- Foot at each end of a drone's two landing skids; it takes the touch-down and stops the tube's end from digging in.
- Skid: aluminium tube, 18 mm outside, 2 mm wall, lying level, with a square-cut end.
- Leg fittings further along the same tube reach 12.2 mm from its axis. They must not touch flat ground. The nearest starts 164 mm from the tube's end.
- Load: the loaded craft weighs 257 N on four feet; allow three times that on landing, or 193 N each.
- It must stay on when dragged over stubble, and be replaceable by hand.
- Mud, fertiliser, sun. 12,000 a year.

The fittings set the diameter: they reach 12.2 mm from the axis, so the cushion needs more. At 26 mm across it would lift them only 0.8 mm off flat ground. That is too little for the landing. With 193 N on the foot, 146 mm out from the nearest fitting, the tube alone bends by 193 × 146³ / (3 × 70,000 × 3,270) = 0.9 mm, so the fittings would strike the ground. Their tilt and the squeezed rubber may add another 2 mm. So the cushion is 32 mm across: that lifts the fittings 3.8 mm, against the 2.9 mm that they may sink, and puts 7 mm of rubber under the tube. The craft stands 3 mm higher than it would on 26 mm. A drop test has to confirm it.

It is EPDM, pressed over a pin, which gives a blind sleeve in one piece. The bore is 17.6 mm, so it is stretched by 0.4 mm over a grip 62 mm long. That holds it on without glue, and a pull with a twist takes it off. A flared mouth starts it on the tube.

The closed end is 4 mm thick and covers the sawn edge. Its outer corner is bevelled 2 mm.

The last 24 mm taper to about 21 mm at the mouth, so stubble slides over the step and doesn't peel the sleeve back.

The part in OpenSCAD (millimetres):

```openscad
// Skid cushion. Its closed end is at z = 0.

$fn = 96;

leg_d = 18;
cushion_d = 32;  // keeps the leg fittings off flat ground in a hard landing
cushion_l = 66;
cushion_end = 4;
cushion_taper = 24;

r = cushion_d / 2;
hole = leg_d / 2 - 0.2;

rotate_extrude()
    polygon([
        [0, 0],
        [r - 2, 0],
        [r, 2],
        [r, cushion_l - cushion_taper],
        [hole + 1.8, cushion_l],
        [hole + 0.6, cushion_l],
        [hole, cushion_l - 1],
        [hole, cushion_end],
        [0, cushion_end]
    ]);
```
